At the foot of each leg of a drone, a 20 mm strut stands on a 16 mm skid tube, square to it but leaning 20° inboard from the vertical, and a two-part fitting holds both. Both tubes are carbon, with 1 mm walls. This is the inboard half. The datum is the skid's axis, which the strut's axis meets; heights above it run along the strut, which ends at 16.5 mm. The outer half brings an M3 screw through at 12.3 mm and an M2.5 bolt at 37 mm above the datum, both square to the strut and the skid. The ground is 15.5 mm below the skid's axis. Landings press with 110 N, and skids drag through wet grass. The fitting must grip both tubes although their diameters vary slightly. Plan for 1,200 a year.

Gripping two tubes with one fitting is the problem. I put the tapped M3 hole in the solid web between skid and strut, 12.3 mm up, so that one screw draws this half onto both tubes.

The seats are cut to the tubes' own 20 and 16 mm. The half stops 0.6 mm short of the tubes' centre plane, so the two halves close on the tubes and never on each other, even when a tube is a little small.

It is milled from 6061 as half of a 23 mm round, which leaves 1.5 mm of wall outside the strut. It is then anodised, because bare aluminium corrodes where it touches wet carbon. The strut's seat is 24.5 mm deep and ends on the web, which passes 103 N of the landing's 110 N straight between strut and skid; the lean leaves 38 N across the strut, which goes through the clamped seats. At 37 mm a 2.7 mm hole lets the M2.5 bolt cross the strut and lock it, with a spot face for its nut. The lower end closes round the skid at 10 mm radius, so 5.5 mm of clearance is left to the ground.

The model, in OpenSCAD:

```openscad
// Skid tee.

$fn = 96;
eps = 0.01;

M3 = 3;
CLEAR_M25 = 2.7;
CLEAR_M3 = 3.2;
LEAD_IN = 0.4;  // chamfers at the top: the mouth of the strut's seat, and the outer edge
// seats an ISO 4762 M3 head, or an M2.5 head or nut
COUNTERBORE = 6;
SPOT_FACE = 0.3;
SLIT = 1.2;
SKID_D = 16;
STRUT_D = 20;
STRUT_FOOT = 16.5;
TEE_D = 23;
TEE_H = 41;
TEE_END_R = 10;
TEE_PINCH_Z = 12.3;
TEE_PINCH_SEAT = 6.5;
TEE_PIN_Z = 37;

function on_arc(r, a) = r * [cos(a), sin(a)];
function tangent(a) = [-sin(a), cos(a)];

module lead_in(d) {
    translate([0, 0, -2 * LEAD_IN])
        cylinder(h = 2 * LEAD_IN + eps, r1 = d / 2 - LEAD_IN, r2 = d / 2 + LEAD_IN + eps);
}

// Through a round of diameter d, with a spot face for the head and one for the nut.
module cross_bolt_hole(d) {
    for (s = [-1, 1])
        rotate([0, s * 90, 0]) {
            cylinder(h = d, d = CLEAR_M25);
            translate([0, 0, d / 2 - SPOT_FACE])
                cylinder(h = d, d = COUNTERBORE);
        }
}

module tee_round() {
    r = TEE_D / 2;
    foot = -TEE_END_R - 1;
    rotate_extrude()
        polygon([
            [0, foot], [r, foot], [r, TEE_H - LEAD_IN],
            [r - LEAD_IN, TEE_H], [0, TEE_H]
        ]);
}

// The end closes round the skid
module nose() {
    rotate([90, 0, 0])
        linear_extrude(height = 2 * TEE_D, center = true)
            polygon(concat(
                [for (a = [190:2:350]) on_arc(TEE_END_R, a)],
                [
                    on_arc(TEE_END_R, 350) + 2 * TEE_H * tangent(350),
                    on_arc(TEE_END_R, 190) - 2 * TEE_H * tangent(190)
                ]
            ));
}

// Tee and cap as one round.
module tee_blank() {
    difference() {
        intersection() {
            tee_round();
            nose();
        }

        // Both seats have their tube's own size: the halves stand apart, and close on the tubes and not on each other
        translate([0, 0, STRUT_FOOT])
            cylinder(h = TEE_H, d = STRUT_D);
        translate([0, 0, TEE_H])
            lead_in(STRUT_D);
        rotate([90, 0, 0])
            cylinder(h = 2 * TEE_D, d = SKID_D, center = true);

        // The pinch screw lies between skid and strut, and so draws the two halves onto both
        translate([0, 0, TEE_PINCH_Z]) {
            rotate([0, 90, 0])
                cylinder(h = TEE_D, d = CLEAR_M3);
            translate([TEE_PINCH_SEAT, 0, 0])
                rotate([0, 90, 0])
                    cylinder(h = TEE_D, d = COUNTERBORE);
            rotate([0, -90, 0])
                cylinder(h = TEE_D, d = M3);
        }
        translate([0, 0, TEE_PIN_Z])
            cross_bolt_hole(TEE_D);
    }
}

difference() {
    tee_blank();
    translate([-SLIT / 2, -TEE_D, -TEE_D])
        cube([2 * TEE_D, 2 * TEE_D, TEE_H + 2 * TEE_D]);
}
```
